Design the part that swivels under a caster's top plate and holds the wheel. Depths are below the mounting face.

- Ball rows, 4 mm balls: one above it (17 mm radius, centres 6.8 mm deep), one below (13.2 mm, 12.0 mm deep). A fixed 15 mm pin passes through.
- Axle: 28 mm behind the swivel axis, 55.5 mm deep; a 12 mm sleeve through the near side, an M8 bolt through the far side.
- Wheel: 75 x 24 mm; hub 29 mm long, ends 22.4 mm across, 0.2 mm play a side.
- Plate screws hang to 12 mm deep beyond 30 mm radius, their nuts to 9 mm deep beyond 27 mm.
- Brake pedal: lies 17 mm from the mid-plane and turns on the sleeve. Its step, 13 mm from the axle, swings from 27° below to 22° above straight ahead. Your part must force it outward against 720 N, so that both sides spring on to the hub. Its lugs stop against the near side's edges: 8 mm behind and 19 mm above the axle with the brake off, 27 mm ahead and 16.5 mm above with it on.

Wheel load 780 N; 200,000 a year.

Two ball tracks, two legs and a brake ramp can all come from one 2.3 mm sheet of DC01. It is drawn in two stages, trimmed, case hardened 0.4 mm deep and zinc plated.

The crown is rippled: the upper track is a groove at 17 mm radius, and the lower one is the underside of a ridge at 13.2 mm. A 17 mm hole clears the pin. The roof falls to about 12.3 mm deep where it passes the plate screws, and still clears the wheel by about 3 mm.

The legs stand 29.4 mm apart inside, which gives the hub its play. They end in eyes of 11.4 mm radius, which back practically the whole end of the hub. From 11.2 mm ahead of the axle each leg slants outward at 35 degrees. On the near side this is the ramp that the pedal's step climbs, and its edge is coined to 1 mm radius so that it does not cut. The near leg's rear and front edges also stop the pedal's lugs. The axle holes, 12.2 and 8.4 mm, are pierced after forming to stay in line.

The part in CadQuery (millimetres):

```python
"""Fork. The origin is on the swivel axis at floor level: z is up, with the mounting face at z = 93, x points ahead, and the near side is at -y."""

from math import acos, copysign, cos, hypot, radians, sin, tan
import cadquery as cq

HEIGHT, OFFSET, WHEEL_R = 93, 28, 37.5
SHEET = 2.3  # case hardened 0.4 deep for the balls and the cam
TRACK_R = 2.1
UPPER_R = 17
UPPER_Z = 86.2
LOWER_R = 13.2
LOWER_Z = 81
CROWN_R, CROWN_FOOT, SKIRT_R, SKIRT_Z, SKIRT_BLEND = 23, 1.5, 25, 74, 4
LEG_Y, EYE_R, REAR_LEAN, FRONT_LEAN = 17, 11.4, 11.5, 37.5
CREASE_X, CREASE_R, CHEEK_ANGLE, CHEEK_BLEND = -16.8, 1.5, 35, 10  # the cheek is the fixed half of the brake cam
ROOF_X, ROOF_Z, ROOF_R, ROOF_EDGE = -5, 82, 190, 3.5
LIP_X, LIP_R, LIP_Z = -35, 22, 76
CROWN_HOLE = 17
COIN_R, COIN_AT, COIN_SIZE = 1, (-11, -22, 40), (20, 16, 18)  # the edge that the cam rides on is coined round
CROWN_FACE = [(0, 84.4), (10.4, 84.4, 2), (LOWER_R, LOWER_Z + 5, TRACK_R + SHEET), (UPPER_R, UPPER_Z - 2.4, TRACK_R),
              (CROWN_R, 87.3, 3.2), (CROWN_R, SKIRT_Z)]  # a ball track on each face
BOLT_HOLE = 8.4
SLEEVE_HOLE = 12.2
AXLE = (-OFFSET, 0, WHEEL_R)


def rounded_path(points, radii):
    """A path on XZ from the first point round each inner corner, up to the end of the last arc."""
    path = cq.Workplane("XZ").moveTo(points[0].x, points[0].y)
    for before, corner, after, radius in zip(points, points[1:], points[2:], radii):
        a, b = (corner - before).normalized(), (after - corner).normalized()
        setback = radius * tan(a.getAngle(b) / 2)
        start, end = corner - a * setback, corner + b * setback
        path = path.lineTo(start.x, start.y).tangentArcPoint((end.x, end.y), relative=False)
    return path


def round_form(face, sink=0):
    """What lies under a round pressing's top face, or under the face `sink` below it."""
    points = [cq.Vector(*corner[:2]) for corner in face]
    ways = [(b - a).normalized() for a, b in zip(points, points[1:])]
    turns = list(zip(ways[:1] + ways, ways + ways[-1:]))
    points = [p + (a + b).cross(cq.Vector(0, 0, sink)) * (1 / (1 + a.dot(b))) for p, (a, b) in zip(points, turns)]
    radii = [corner[2] + copysign(sink, a.cross(b).z) for corner, (a, b) in zip(face[1:-1], turns[1:])]
    return (
        rounded_path(points, radii)
        .lineTo(points[-1].x, WHEEL_R)
        .lineTo(0, WHEEL_R)
        .close()
        .revolve(360, (0, 0, 0), (0, 1, 0))
    )


def fork_form(sink=0):
    """The fork's outside before trimming, or the face `sink` inside it, as a solid."""
    leg, skirt, crown = LEG_Y - sink, SKIRT_R - sink, CROWN_R - sink
    angle = radians(CHEEK_ANGLE)
    crease = CREASE_X + sink * tan(angle / 2)
    # where the cheek meets the round skirt
    meet = radians(90) + angle - acos((leg * cos(angle) - crease * sin(angle)) / skirt)
    x, y = skirt * cos(meet), skirt * sin(meet)
    plan = (
        cq.Workplane()
        .moveTo(-50, -leg)
        .lineTo(crease, -leg)
        .lineTo(x, -y)
        .threePointArc((skirt, 0), (x, y))
        .lineTo(crease, leg)
        .lineTo(-50, leg)
        .close()
        .extrude(HEIGHT)
        .edges("|Z")
        .edges(">>X[1]")
        .fillet(CREASE_R + sink)
        .edges("|Z")
        .edges("<Y or >Y")
        .fillet(CHEEK_BLEND - sink)
    )
    roof = (
        cq.Workplane("XZ", origin=(ROOF_X, 0, ROOF_Z - ROOF_R))
        .circle(ROOF_R - sink)
        .extrude(2 * SKIRT_R, both=True)
    )

    def at_crown_foot(edge):
        return edge.geomType() not in ("LINE", "CIRCLE") and all(
            abs(hypot(p.x, p.y) - crown) < 0.01 for p in edge.positions([0, 0.5, 1])
        )

    return (
        plan.intersect(roof)
        .faces(">Z")
        .edges("not <X")
        .fillet(ROOF_EDGE - sink)
        .union(round_form(CROWN_FACE, sink))
        .edges()
        .filter(at_crown_foot)
        .fillet(CROWN_FOOT + sink)
    )


def leg_edge(lean, way, z):
    """The point (x, z) on the edge that leaves the leg's eye at that lean; way: 1 front, -1 rear."""
    return -OFFSET + way * EYE_R / cos(radians(lean)) + (z - WHEEL_R) * tan(radians(lean)), z


def fork_outside():
    """The fork as a solid, trimmed to its outline and coined."""
    eye = cq.Vector(-OFFSET, WHEEL_R)
    rear = eye + cq.Vector(-cos(radians(REAR_LEAN)), sin(radians(REAR_LEAN))) * EYE_R
    front = eye + cq.Vector(cos(radians(FRONT_LEAN)), -sin(radians(FRONT_LEAN))) * EYE_R
    shoulder = leg_edge(REAR_LEAN, -1, LIP_Z)
    corner = cq.Vector(*leg_edge(FRONT_LEAN, 1, SKIRT_Z))
    outline = (
        rounded_path([front, corner, cq.Vector(SKIRT_R + 1, SKIRT_Z)], [SKIRT_BLEND])
        .lineTo(SKIRT_R + 1, SKIRT_Z)
        .lineTo(SKIRT_R + 1, HEIGHT)
        .lineTo(shoulder[0], HEIGHT)
        .lineTo(*shoulder)
        .lineTo(rear.x, rear.y)
        .threePointArc((eye.x, eye.y - EYE_R), (front.x, front.y))
        .close()
        .extrude(SKIRT_R + 1, both=True)
    )
    lip = cq.Workplane(origin=(LIP_X + LIP_R, 0, LIP_Z)).circle(LIP_R).extrude(HEIGHT - LIP_Z)
    fork = outline.union(lip).intersect(fork_form())

    rounded = fork.edges("%CIRCLE").edges("<Z").fillet(COIN_R)
    zone = cq.Workplane(origin=COIN_AT).box(*COIN_SIZE)
    return fork.cut(zone).union(rounded.intersect(zone))


fork = (
    fork_outside()
    .cut(fork_form(SHEET))
    .cut(cq.Workplane().circle(CROWN_HOLE / 2).extrude(HEIGHT))
)
for diameter, way in ((SLEEVE_HOLE, 1), (BOLT_HOLE, -1)):
    fork = fork.cut(cq.Workplane("XZ", origin=AXLE).circle(diameter / 2).extrude(way * SKIRT_R))

result = fork
```
